The top of a photo booth's cabinet needs closing. Guests see it from above and put drinks and props on it, up to about 5 kg.

- The cabinet's top is 302 mm wide and 280 deep, with side walls and end panels of thin steel, all powder coated.
- The side walls can shift 0.5 either way at their screws before these are tightened.
- A 230 V inverter and a printer stand inside. The cabinet's panels are earthed through their screws, on seats kept free of powder.
- M4 nuts sit in the side walls, 12 below the top edge, 100 ahead of and behind the middle.
- A column stands 8 behind the cabinet.
- The underside of a screen hangs 48 above it.
- On the right side a tray folds up to 26.7 below the top edge.
- It must come off with the column and the screen in place.
- Spills should run off outside the cabinet.
- Make 200 a year.

Spills and the side screws both ask for a cap that reaches down over the walls. It is a pan of 1.2 mm DC01, laser cut with four bends, then given gloss powder because it is in view. The seats under the four screw heads are masked from the powder, so that the screws earth the lid.

The skirt is 25 high over all. It ends 23.8 below the cabinet's edge, 3 mm above the folded tray. To take the lid off you lift it by about 24 mm, well inside the 48 mm under the screen, and draw it forward.

Across the width there is 0.2 mm of play on each side, which the coats on lid and walls nearly fill, so the screws don't pull the skirt in. Front and rear have 0.6. Outside it measures 304.8 x 283.6, and its rear stays 6 mm off the column.

Four 5 mm holes, 13.2 below the top face, meet the nuts. The skirt's corners close to about 0.3 mm. Where the bends meet at the top, though, bending alone leaves a 2.4 mm square open at each corner. It would reach about 1 x 0.6 mm in over the cabinet's corner and let a spill inside, so all four are TIG welded shut and ground to the bends' radius before the lid is coated.

The part in build123d (millimetres):

```python
"""Lid, drawn upside down about its middle: the top face lies on z = 0 and the skirt points to +z; x runs across the cabinet and y along its depth."""

from build123d import *

SKIN_T = 1.2
CLEAR = {3: 3.4, 4: 4.5, 5: 5.5, 6: 6.6, 8: 9}
CAB_D = 280
UPPER_W = 302
LID_SKIRT, LID_END_PLAY = 25, 0.6
LID_SIDE_PLAY = 0.2  # the powder coats nearly fill it; the cabinet's side walls can shift at their screws, and are set to the lid
LID_W, LID_D = UPPER_W + 2 * (SKIN_T + LID_SIDE_PLAY), CAB_D + 2 * (SKIN_T + LID_END_PLAY)
LID_SCREW, LID_SCREW_DROP = 100, 12
UP = (0, 0, 1)
RIGHT = (1, 0, 0)
ON = (Align.CENTER, Align.CENTER, Align.MIN)


def flange(reach, length, height, t, turn=0, lap=0, angle=90, r=None):
    """A wall bent up by angle, on an inside radius r, from a sheet that lies on z = 0. Bent square, its outside is at x = reach before the turn; above the bend it is lap longer at each end."""
    r = r or t
    outer = r + t
    with BuildPart() as wall:
        with BuildSketch(Plane.XZ):
            with Locations((reach - outer, outer)):
                Circle(outer)
                Circle(r, mode=Mode.SUBTRACT)
                Polygon((0, 0), *[Vector(0, -2 * outer).rotate(Axis.Z, k * angle / 2) for k in range(3)], align=None, mode=Mode.INTERSECT)
        extrude(amount=length / 2, both=True)
        if height > outer:
            with Locations(Location((reach - outer, 0, outer), (0, 90 - angle, 0)) * Location((r + t / 2, 0, 0))):
                Box(t, length + 2 * lap, height - outer, align=ON)
    return wall.part.rotate(Axis.Z, turn)


def box_tray(w, d, h, t):
    """A pan with four walls that close to 0.3 at the corners above the bends; where the bends meet, a square of 2 t stays open."""
    with BuildPart() as tray:
        Box(w - 4 * t, d - 4 * t, t, align=ON)
        for turn, reach, length in ((0, w, d), (90, d, w), (180, w, d), (270, d, w)):
            add(flange(reach / 2, length - 4 * t, h, t, turn, lap=t - 0.2))
    return tray.part


def corner_weld(t):
    """The weld that closes the square where two of a tray's bends meet, ground to their radius. About the bends' common centre, toward +x and +y."""
    with BuildPart() as weld:
        with BuildSketch(Plane.XZ):
            Circle(2 * t)
            Circle(t, mode=Mode.SUBTRACT)
            Rectangle(2 * t, 2 * t, align=(Align.MIN, Align.MAX), mode=Mode.INTERSECT)
        revolve(axis=Axis.Z, revolution_arc=90)
    return weld.part


def holes(d, points, way=UP, depth=12):
    """Cutters for round holes along way, each centred on its point."""
    return [Solid.make_cylinder(d / 2, depth, Plane(Vector(p) - Vector(way) * depth / 2, z_dir=way)) for p in points]


def grid(w, h, x=0, y=0):
    return [(x + s * w / 2, y + k * h / 2) for s in (-1, 1) for k in (-1, 1)]


with BuildPart() as lid:
    add(box_tray(LID_W, LID_D, LID_SKIRT, SKIN_T))
    add([Location((s * (LID_W / 2 - 2 * SKIN_T), k * (LID_D / 2 - 2 * SKIN_T), 2 * SKIN_T), (0, 0, turn)) * corner_weld(SKIN_T)
         for s, k, turn in ((1, 1, 0), (-1, 1, 90), (-1, -1, 180), (1, -1, 270))])  # keeps spills out of the cabinet's corners
    add(holes(CLEAR[4] + 0.5, [(x, y, SKIN_T + LID_SCREW_DROP) for x, y in grid(LID_W, 2 * LID_SCREW)], RIGHT), mode=Mode.SUBTRACT)

result = lid.part
```
